- Holds a washable air filter under the base of a mobile hospital machine, so that it slides out sideways for cleaning.
- Datum: centre of a 112 mm air inlet in the base's flat underside; the filter leaves along +x.
- Filter: framed panel, 130 mm wide, 275 mm long, 6 mm thick, lying against the base from x = −65 to 210. A separate thumb screw beyond x = 210 keeps it in.
- Base: M4 threads at x = −45 and 165, y = ±73.
- The base is 52 mm above the floor; keep at least 30 mm free below.
- Air is drawn upward. Floor dust, splashes of disinfectant, electrical equipment above: it must not feed a fire.
- 100 a year.

A flat tray with a slot in its upper face does the job, and the base itself closes the slot. At 100 a year I rout it from 12 mm flame-retardant ABS in one set-up, with no mould. That leaves 40 mm to the floor.

The slot is 131 mm wide and 6.2 mm deep, so the panel has 0.5 mm at each side and 0.2 mm in height. It is open towards +x, and the tray stops at x = 195, so 15 mm of the frame stands out to be gripped.

Below the slot 5.8 mm remains. The window through it is 112 mm wide, like the inlet, which leaves a ledge of 9.5 mm along each side and at the inner end for the panel to rest on. The side walls are 15 mm wide, and the four 4.5 mm screw holes run down their middle.

CAD program (build123d, mm):

```python
"""Filter holder. The filter slides between this and the base; its top face is z = 0."""

from build123d import *

CLEAR = {3: 3.4, 4: 4.5, 5: 5.5, 6: 6.6, 8: 9}  # clearance holes
INLET_D = 112  # cooling air
PANEL_W = 130
PANEL_T = 6
PANEL_R = 6
PANEL_FROM = -65
PANEL_PLAY = 0.5
HOLDER_T = 12
HOLDER_WALL = 15
HOLDER_W = PANEL_W + 2 * (PANEL_PLAY + HOLDER_WALL)
HOLDER_FROM, HOLDER_TO = PANEL_FROM - PANEL_PLAY - HOLDER_WALL, 195
HOLDER_SLOT = PANEL_T + 0.2
HOLDER_R = 8
HOLDER_WINDOW = (-INLET_D / 2, 170)
HOLDER_SCREWS = [(x, s * (HOLDER_W - HOLDER_WALL) / 2) for x in (-45, 165) for s in (-1, 1)]

with BuildPart() as holder:
    with BuildSketch():
        with Locations((HOLDER_FROM, 0)):
            RectangleRounded(HOLDER_TO - HOLDER_FROM, HOLDER_W, HOLDER_R, align=(Align.MIN, Align.CENTER))
        with Locations((HOLDER_WINDOW[0], 0)):
            RectangleRounded(HOLDER_WINDOW[1] - HOLDER_WINDOW[0], INLET_D, HOLDER_R, align=(Align.MIN, Align.CENTER), mode=Mode.SUBTRACT)
    extrude(amount=-HOLDER_T)
    with BuildSketch():
        with Locations((HOLDER_FROM + HOLDER_WALL, 0)):
            RectangleRounded(2 * HOLDER_TO, HOLDER_W - 2 * HOLDER_WALL, PANEL_R, align=(Align.MIN, Align.CENTER))
    extrude(amount=-HOLDER_SLOT, mode=Mode.SUBTRACT)
    with Locations(*HOLDER_SCREWS):
        Hole(CLEAR[4] / 2)

result = holder.part
```
